A hollow block of fine silver, filled with stirred silicone oil, heats 48 samples. It is open below; this part closes it and takes heat from a Peltier module. Datum: the centre of the block's underside.
- Block: 45.5 x 42 mm outside, hollow 37.5 x 39 mm. Inside stand 48 posts of 3.4 mm, 8 x 6 at 4.5 mm pitch, that end level with the walls. The joint must stay oil-tight.
- Module: 50 x 50 mm, centred below, with a thin graphite pad between. It is pressed on with 875 N and delivers 167 W while heating. The face toward it must be flat.
- The surrounding frame leaves 51 x 51 mm.
- Duty: 337,500 cycles between 55 and 95 °C, with wells within 0.3 °C of each other.
- All heated parts together may store about 37 J/K.
- One per instrument, 1,000 instruments a year.

The module is larger than the block, by 4 mm at front and rear, so this plate must carry heat inward from its rim as well as seal the oil in. It is a 50 x 50 mm sheet of fine silver with 3 mm corners, laser-cut. Being the block's own metal, it expands with it through every cycle and does not strain the brazed joint.

Its thickness of 1 mm is a balance. The module supplies 167 / 2,500 = 0.067 W/mm², and across the 4 mm rim this costs 0.067 x 4² / (2 x 0.42 x 1) = 1.3 K; half the thickness would double that. Yet each millimetre weighs 26 g and stores 6 J/K, a sixth of the total allowed.

Brazed to the 48 posts as well as the walls, the plate is held every 4.5 mm under the wells against the oil's pressure, and heat passes straight up the posts to the wells. Brazing can warp it, so the lower face is cut 0.2 mm oversize and ground flat afterwards.

The model, in OpenSCAD:

```openscad
// Block base.

$fn = 96;

PELTIER = 50;
BASE_T = 1;
CORNER_R = 3;

module slab(length, width, start, end, r) {
    translate([0, 0, start])
        linear_extrude(end - start)
            offset(r)
                square([length - 2 * r, width - 2 * r], center = true);
}

slab(PELTIER, PELTIER, -BASE_T, 0, r = CORNER_R);
```
